One design of housing, 480 a year, has to carry all four greased bearings of a shredder whose two shafts lie 168 mm apart: at the drive end it locates the bearing, at the tail it lets it float. Measured outward from its mounting face, the end plate offers a 134 mm seat, 10 mm deep round a 119.7 mm nose, and eight M8 threads on a 150 mm circle; the bearing, 120 mm across and 31 mm wide, starts at 0 at the drive end and up to 1.25 mm inside at the tail, where nut and shaft end reach 47.25 mm, and a 90 x 10 mm seal or cap must close the outside, before the gearbox's shaft at 79 mm. In a jam the gears (3,030 / 0.080 = 37.9 kN) and a stuck hook (3,330 / 0.105 = 31.7 kN) can together put 70 kN at most on one bearing, and water and dust must stay out.

Nearly every surface is round, so the housing is turned from C45 hollow bar. Spigot, flange face, bearing seat and circlip groove are cut in one chucking, which keeps the bearing true to the end plate.

The seat's shoulder lies at 32 mm. At the drive end that leaves 1 mm for a shim ring behind the bearing, and a circlip in the 124 mm groove holds the other side. At the tail the circlip is left out and the bearing can move. The seat carries 70,000 / (120 x 31) = 19 MPa.

Beyond the shoulder a 108 mm chamber runs to 52 mm, enough for nut and shaft end. The mouth is 90 mm across and 11 mm deep, so seal or cap sits 1 mm inside.

The 166 mm flange leaves 2 mm to its neighbour. Besides the screw holes it has two M8 threads for pushing or pulling the housing off. An M10 x 1 drain below, 42 mm out, lies beyond the bearing, so fresh grease drives the old through it and out.

The model, in OpenSCAD:

```openscad
// Bearing housing. Its flange bears on z = 0; housing seat 22213, 120 H7, with a groove DIN 472; the mouth takes a lip seal or an end cap.

$fn = 192;
eps = 0.01;

BEARING_D = 120;
BEARING_W = 31;
SHIM_T = 1;
CIRCLIP_T = 4;
CIRCLIP_GROOVE_D = 124;
CIRCLIP_GROOVE_W = 4.15;
HOUSING_D = 134;
HOUSING_L = 66;
HOUSING_SPIGOT = 10;
HOUSING_MOUTH_D = 90;
HOUSING_FLANGE_D = 166;
HOUSING_FLANGE_T = 20;
HOUSING_CIRCLE = 150;
HOUSING_SCREWS = 8;
HOUSING_NOSE_D = 104;
HOUSING_NOSE_L = 5;
HOUSING_BLEND = 5;
DRAW_THREAD = 8;
ABUTMENT_D = 108;
DRIVE_SEAL = [75, HOUSING_MOUTH_D, 10];
NIPPLE_THREAD = 10;
GREASE_DRAIN = [0, -HOUSING_D / 2, 42];
CLEARANCE_M8 = 9;

body = HOUSING_D / 2;
flange = HOUSING_FLANGE_D / 2;
seat = BEARING_D / 2;
mouth = HOUSING_MOUTH_D / 2;
spigot = body - 0.02;
shoulder = BEARING_W + SHIM_T;
face = HOUSING_L - HOUSING_NOSE_L;
mouth_floor = HOUSING_L - DRIVE_SEAL[2] - 1;
nose = HOUSING_NOSE_D / 2;
abutment = ABUTMENT_D / 2;

// Points of a quarter round, from +x to +y
function quarter(x, y, r, steps = 24) =
    [for (k = [0 : steps]) [x + r * cos(90 * k / steps), y + r * sin(90 * k / steps)]];

module circle_of(diameter, count, start = 0) {
    for (k = [0 : count - 1])
        rotate([0, 0, start + k * 360 / count])
            translate([diameter / 2, 0, 0])
                children();
}

module flange_hole(diameter) {
    translate([0, 0, -eps])
        cylinder(d = diameter, h = HOUSING_FLANGE_T + 2 * eps, $fn = 96);
}

module turned_body() {
    rotate_extrude()
        polygon(concat(
            [
                [seat + 1, -HOUSING_SPIGOT],
                [spigot - 1, -HOUSING_SPIGOT],
                [spigot, 1 - HOUSING_SPIGOT],
                [spigot, 0],
                [flange, 0],
                [flange, HOUSING_FLANGE_T - 1],
                [flange - 1, HOUSING_FLANGE_T],
                [body, HOUSING_FLANGE_T]
            ],
            quarter(body - HOUSING_BLEND, face - HOUSING_BLEND, HOUSING_BLEND),
            [
                [nose, face],
                [nose, HOUSING_L - 1],
                [nose - 1, HOUSING_L],
                [mouth + 0.5, HOUSING_L],
                [mouth, HOUSING_L - 1],
                [mouth, mouth_floor],
                [mouth - 3, mouth_floor],
                [mouth - 3, mouth_floor - 3],
                [abutment, mouth_floor - 3],
                [abutment, shoulder],
                [seat, shoulder],
                [seat, 2 - HOUSING_SPIGOT]
            ]
        ));
}

difference() {
    turned_body();

    // Circlip groove
    translate([0, 0, -CIRCLIP_T])
        cylinder(d = CIRCLIP_GROOVE_D, h = CIRCLIP_GROOVE_W);

    // Flange screws and draw threads
    circle_of(HOUSING_CIRCLE, HOUSING_SCREWS, 180 / HOUSING_SCREWS)
        flange_hole(CLEARANCE_M8);
    circle_of(HOUSING_CIRCLE, 2, 90)
        flange_hole(DRAW_THREAD);

    // Grease drain
    translate(GREASE_DRAIN - [0, eps, 0])
        rotate([-90, 0, 0])
            cylinder(d = NIPPLE_THREAD, h = body - abutment + 1 + eps, $fn = 96);
}
```
